A rubber track's front idler is held in a fork on the end of a sliding tube; this part is the fork's left side, and a mirrored one meets it on the track's middle plane. Take the idler's axis in that plane as datum. The axle's end face needs a seat 37 mm to the left, with an M10 bolt through it. The sliding tube's front face is 113 mm behind; it is 40 mm square and its centre is 27 mm below. The idler is 150 mm in diameter, and the track's edge is 75 mm from the middle plane. This side carries 1.35 kN rearward and 0.5 kN downward at the axle, in mud and wet grass. Quantity: 600 a year.

A whole fork would be a U with legs 135 mm deep and only 74 mm apart, which is too deep for common press-brake tools. Each half is an L with one bend, and the two are butt-welded on the middle plane. The sliding tube is hollow and touches that joint only with its top and bottom walls, so the weld must go through the full 6 mm: it is laid from both faces before the tube is welded on, and ground flush where the tube sits.

I use 6 mm S355, laser-cut and folded. The web is the critical place: the cheek's pull acts about 20 mm outside the tube's edge, so 1.35 kN × 20 mm = 27 N·m. Counting only the 40 mm of height that the tube backs, that gives 27,000 ÷ 240 mm³ = 112 MPa, against 355. The butt weld carries about the same moment and, at its full depth, the same stress.

The cheek is 74 mm high at the web, where it covers the tube, and tapers to a rounded nose at the axle. The web's front face stays 32 mm behind the idler's rim. An 11 mm hole takes the axle bolt.

The model, in build123d:

```python
"""Left fork half."""

from functools import cache
from math import radians, sin, tan
from build123d import *

CLEAR = {3: 3.4, 4: 4.5, 5: 5.5, 6: 6.6, 8: 9, 10: 11, 12: 13, 16: 17}  # clearance holes by thread
IDLER = (598, 250)
FORK_SPAN = 74
FORK_T, FORK_BACK, FORK_LOW, FORK_HIGH, FORK_NOSE_R = 6, 485, 200, 274, 22


def outline(*corners):
    """A face through corners (x, y) or (x, y, radius)."""
    runs = []
    for before, here, after in zip(corners[-1:] + corners, corners, corners[1:] + corners[:1]):
        corner, radius = Vector(here[:2]), here[2] if len(here) > 2 else 0
        back, on = (Vector(before[:2]) - corner).normalized(), (Vector(after[:2]) - corner).normalized()
        half = radians(back.get_angle(on)) / 2
        reach = radius / tan(half)
        runs.append([corner + back * reach, corner + (back + on).normalized() * (radius / sin(half) - radius), corner + on * reach] if radius else [corner])
    with BuildSketch() as sketch:
        with BuildLine():
            for run, following in zip(runs, runs[1:] + runs[:1]):
                if len(run) == 3:
                    ThreePointArc(*run)
                if (following[0] - run[-1]).length > 1e-6:
                    Line(run[-1], following[0])
        make_face()
    face = sketch.sketch.face()
    return face if face.normal_at().Z > 0 else -face


def folded(points, t, r):
    """The section of sheet t thick that lies to the left of a line through points, bent with the inside radius r."""
    points = [Vector(p) for p in points]
    ways = [(b - a).normalized() for a, b in zip(points, points[1:])]
    right, left = [], []
    for point, a, b in zip(points, ways[:1] + ways, ways + ways[-1:]):
        other = point + Vector(-a.Y - b.Y, a.X + b.X) * (t / (1 + a.dot(b)))
        radii = (0, 0) if a is b else (r + t, r) if a.cross(b).Z > 0 else (r, r + t)
        right.append((point.X, point.Y, radii[0]))
        left.append((other.X, other.Y, radii[1]))
    return outline(*right, *left[::-1])


def fork_half(side):
    """The fork is butt-welded from two halves: the brake can't fold so deep a U"""
    half, back, low, high = FORK_SPAN / 2 + FORK_T, FORK_BACK - IDLER[0], FORK_LOW - IDLER[1], FORK_HIGH - IDLER[1]
    with BuildSketch(Plane.XZ) as cheek:
        add(outline((back - 1, low), (back + 35, low, 40), (FORK_NOSE_R, 4 - FORK_NOSE_R, 20), (FORK_NOSE_R, high, 20), (back - 1, high)))
        Circle(CLEAR[10] / 2, mode=Mode.SUBTRACT)
    with BuildPart() as fork:
        extrude(folded([(30, half), (back, half), (back, 0)], FORK_T, 1.5 * FORK_T), -low, both=True)
        extrude(cheek.sketch, 2 * half, both=True, mode=Mode.INTERSECT)
        if side < 0:
            mirror(about=Plane.XZ, mode=Mode.REPLACE)
    return fork.part


@cache
def make_left_fork_half():
    return fork_half(1)


result = make_left_fork_half()
```
